We need the visible lid over the deck of a round robot vacuum, 50,000 a year. It hides screws and leads, and a repairer must be able to pry it off.

It lies in a round recess of 306.3 mm and should end flush with the shell's front half, 2 mm above the recess's floor. Take the recess's centre as datum, front toward −y.

A turret, 77 mm across at the cover's height, stands at (0, −27) and can be pushed 1.2 mm backward. Three keys lie at y −102.5: a round one of 20 mm in the middle, and the two ends of a pill 53.6 × 16.8 mm.

The deck offers eight slots, 2.4 × 8.6 mm, at (±137.5, 48), (±59.5, 128), (±119.5, −84) and (±65.5, −128). Each has a catching edge on its outer side, 7 mm below the recess's floor. Expect knocks from chair legs and toys.

A flush lid in a 2 mm recess is a 2 mm disc. It is 305.8 mm across, which leaves a gap of 0.25 mm all round. PC-ABS takes the knocks and lets the hooks bend; it is injection moulded.

The turret's hole is 79.8 mm, so about 0.2 mm is left when the turret is pushed fully back. The keys share one opening, a pill of 54 × 17.2 mm with a 21 mm circle in its middle.

Eight hooks, 8 mm wide and 1.2 mm thick, reach into the slots. Their barbs bend them by about 0.7 mm over 7.7 mm, a strain of 1.5 × 1.2 × 0.7 / 7.7² = 2%. The barbs bear on 45 degree faces, so the cover holds in use but lets go when pried. They all point outward, where slides in the mould can form them.

The model, in FreeCAD:

```python
"""Top cover. The origin lies on the recess's axis, 76 mm below the recess's floor."""

import math
import FreeCAD as App
import Part
from FreeCAD import Vector

DRAFT = 0.6
COVER_R = 153
COVER_Z = 76
TOP_Z = 78
COVER_HOOKS, HOOK_W, HOOK_T, BARB, HOOK_CATCH_Z = [(138, 48), (60, 128), (120, -84), (66, -128)], 8, 1.2, 0.7, 69
LIDAR_AT = (0, -27)
TURRET_HOLE_R = 39.9
KEYS_Y = -102.5
PILL_L = 54
PILL_W = 17.2
POWER_KEY_D = 20


def both_sides(points):
    return [(s * x, y) for x, y in points for s in (1, -1)]


def prism(points, way):
    """The polygon through the points, extruded along way."""
    return Part.Face(Part.makePolygon([*points, points[0]])).extrude(way)


def round_rim(part, z, r):
    """Rounds the outer edge of the face at height z."""
    return part.makeFillet(r, [e for e in part.Edges if abs(e.CenterOfMass.z - z) < 1e-4])


def pill(length, width, at, height):
    x, r = (length - width) / 2, width / 2
    outline = Part.Wire([
        Part.LineSegment(Vector(-x, -r, 0), Vector(x, -r, 0)).toShape(),
        Part.Arc(Vector(x, -r, 0), Vector(x + r, 0, 0), Vector(x, r, 0)).toShape(),
        Part.LineSegment(Vector(x, r, 0), Vector(-x, r, 0)).toShape(),
        Part.Arc(Vector(-x, r, 0), Vector(-x - r, 0, 0), Vector(-x, -r, 0)).toShape(),
    ])
    return Part.Face(outline).extrude(Vector(0, 0, height)).translated(at)


def hook(x, y, root, catch, way):
    """A snap arm that hangs from root, with its barb toward way * x. The barb bears at catch on a 45 degree face, which lets go when pried."""
    face, back, tip = x + way * HOOK_T / 2, x - way * HOOK_T / 2, catch - 3
    side = [(back - way * 0.12, root), (face, root), (face, catch + 0.1), (face + way * (BARB + 0.1), catch - BARB),
            (face + way * (BARB + 0.1), catch - BARB - 0.3), (face - way * 0.4, tip), (back, tip)]
    arm = prism([Vector(px, y - HOOK_W, pz) for px, pz in side], Vector(0, 2 * HOOK_W, 0))

    # The arm's width narrows by the draft from root to tip
    wide = HOOK_W / 2
    narrow = wide - (root - tip) * math.tan(math.radians(DRAFT))
    front = [(y - wide, root), (y + wide, root), (y + narrow, tip), (y - narrow, tip)]
    return arm.common(prism([Vector(x - 5, py, pz) for py, pz in front], Vector(10, 0, 0)))


thickness = TOP_Z - COVER_Z
cover = Part.makeCylinder(COVER_R - 0.1, thickness, Vector(0, 0, COVER_Z))
cover = round_rim(cover, TOP_Z, 0.3)

# Turret hole and key hole
cover = cover.cut(Part.makeCylinder(TURRET_HOLE_R, thickness + 2, Vector(*LIDAR_AT, COVER_Z - 1)))
keys_at = Vector(0, KEYS_Y, COVER_Z - 1)
cover = cover.cut(pill(PILL_L, PILL_W, keys_at, thickness + 2))
cover = cover.cut(Part.makeCylinder((POWER_KEY_D + 1) / 2, thickness + 2, keys_at))

hooks = [hook(x, y, COVER_Z, HOOK_CATCH_Z, math.copysign(1, x)) for x, y in both_sides(COVER_HOOKS)]

result = cover.multiFuse(hooks).removeSplitter()
Part.show(result)
```
